A quick coupler hangs from an excavator by two identical pins, one in the arm and one in the link: 2,000 a year.

All distances are from the coupler's middle plane. The bush of the arm or link is 140 mm wide and turns on the pin. The coupler holds the pin in two 40 mm bores, from 70.5 to 114 mm on the left and from 70.5 to 130 mm on the right. An M10 bolt crosses the right-hand bore at 119 mm, through the pin's centre line, and must stop the pin both turning and sliding.

The load is up to 150 kN across the pin, with shocks. Grit gets into the bush. The pin is pushed in from the right on site and has to come out again after years outdoors.

Bending decides the steel. With 150 kN spread across the bush and the pin held at the bore faces, the moment is 150,000 × 141 / 8 = 2.64 kNm. On a 39.92 mm pin that is about 420 MPa, too much for S355. I use tempered 42CrMo4.

The pin is turned, cross drilled, induction hardened where the bush runs, ground between its centre holes and zinc plated. The ends stay soft. Ground 0.08 mm under the bore, it slides in by hand.

It is 247 mm long: flush with the right-hand bore's end and 3 mm proud on the left, where it can be driven back. The 10.5 mm bolt hole is 11 mm from the right end, well outboard of the bush. A 1 mm chamfer at each end leads it through the bores.

The part in OpenSCAD (millimetres):

```openscad
// Top pin. The origin is the pin's own middle, 6.5 mm right of the coupler's middle plane; z points to the left.

$fn = 96;
eps = 0.01;

PIN_D = 40;
PLAY = 0.08;
PLATE = 16;
INSIDE = 104;
CHEEK_Y = INSIDE / 2;
OUTER_Y = CHEEK_Y + 3 * PLATE;
BOSS_PROUD = 14;
LOCK_BOSS_PROUD = 30;
BOLT_HOLE = 10.5;
BOLT_FROM_END = 11;
PIN_PROUD = 3;
PIN_CHAMFER = 1;
CENTRE_D = 4;
TOP_PIN_L = 2 * OUTER_Y + BOSS_PROUD + PIN_PROUD + LOCK_BOSS_PROUD;

// Revolves (diameter, z) points about z.
module turned(points) {
    rotate_extrude()
        polygon([for (p = points) [p[0] / 2, p[1]]]);
}

module centre_hole(z, inward) {
    turned([
        [0, z - inward * eps],
        [CENTRE_D, z - inward * eps],
        [CENTRE_D, z],
        [0, z + inward * CENTRE_D / 2 / tan(30)]
    ]);
}

module plain_pin(d, length) {
    pin_d = d - PLAY;
    end_d = pin_d - 2 * PIN_CHAMFER;

    difference() {
        turned([
            [0, -length / 2],
            [end_d, -length / 2],
            [pin_d, -length / 2 + PIN_CHAMFER],
            [pin_d, length / 2 - PIN_CHAMFER],
            [end_d, length / 2],
            [0, length / 2]
        ]);
        centre_hole(-length / 2, 1);
        centre_hole(length / 2, -1);
    }
}

module bolt_hole() {
    translate([0, 0, BOLT_FROM_END - TOP_PIN_L / 2])
        rotate([0, 90, 0])
            cylinder(d = BOLT_HOLE, h = 2 * PIN_D, center = true);
}

difference() {
    plain_pin(PIN_D, TOP_PIN_L);
    bolt_hole();
}
```
